- Passes a screw's force through a plastic cap to the aluminium housing below, so that the plastic doesn't creep and the gasket isn't crushed.
- The cap is right on its gasket when its screw pocket's floor is 4.5 mm above the housing.
- Hole in that floor: 4.7 mm at the foot, 4.8 at the top. Pocket: 6.4 mm wide.
- Screw: M3 with a 5.6 mm spring washer, tightened to about 800 N.
- The cap has to be held down by this part, as the washer alone must not rest on plastic.
- Warm, oily air, near 90 °C.
- 40,000 a year.

A plain tube would carry the screw but leave the cap loose, so the sleeve has a head. The head is 6.2 mm across, which fits the pocket and overlaps the hole by 0.7 mm all round. Its underside is 4.5 mm above the foot, and that length alone sets the gasket's squeeze, however hard the screw is driven.

The body is 4.6 mm outside and 3.2 inside. Its smallest section is the chamfered foot, 5.8 mm², where 800 N makes 138 MPa. Half-hard free-cutting brass stands that, and it turns fast: the part is drilled, shaped and cut off from rod in one go, then tumbled to take off the burrs.

The 0.5 mm head brings the total to 5 mm.

CAD program (FreeCAD, mm):

```python
"""Power cap sleeve. Takes a screw's force to the housing; its head holds the cap on its gasket."""

import FreeCAD as App
import Part
from FreeCAD import Vector

power_floor = 5
power_sleeve_d, power_sleeve_bore, power_sleeve_head = 4.6, 3.2, (6.2, 0.5)


def section(points):
    """A closed section to revolve."""
    corners = [Vector(x, 0, z) for x, z in points]
    return Part.Face(Part.makePolygon(corners + corners[:1]))


pocket_floor = power_floor - power_sleeve_head[1]
power_sleeve_outline = [(power_sleeve_d / 2 - 0.2, 0), (power_sleeve_d / 2, 0.2), (power_sleeve_d / 2, pocket_floor), (power_sleeve_head[0] / 2, pocket_floor), (power_sleeve_head[0] / 2, power_floor)]

sleeve = section([(power_sleeve_bore / 2, 0), *power_sleeve_outline, (power_sleeve_bore / 2, power_floor)]).revolve(Vector(0, 0, 0), Vector(0, 0, 1), 360)

result = sleeve
Part.show(result)
```
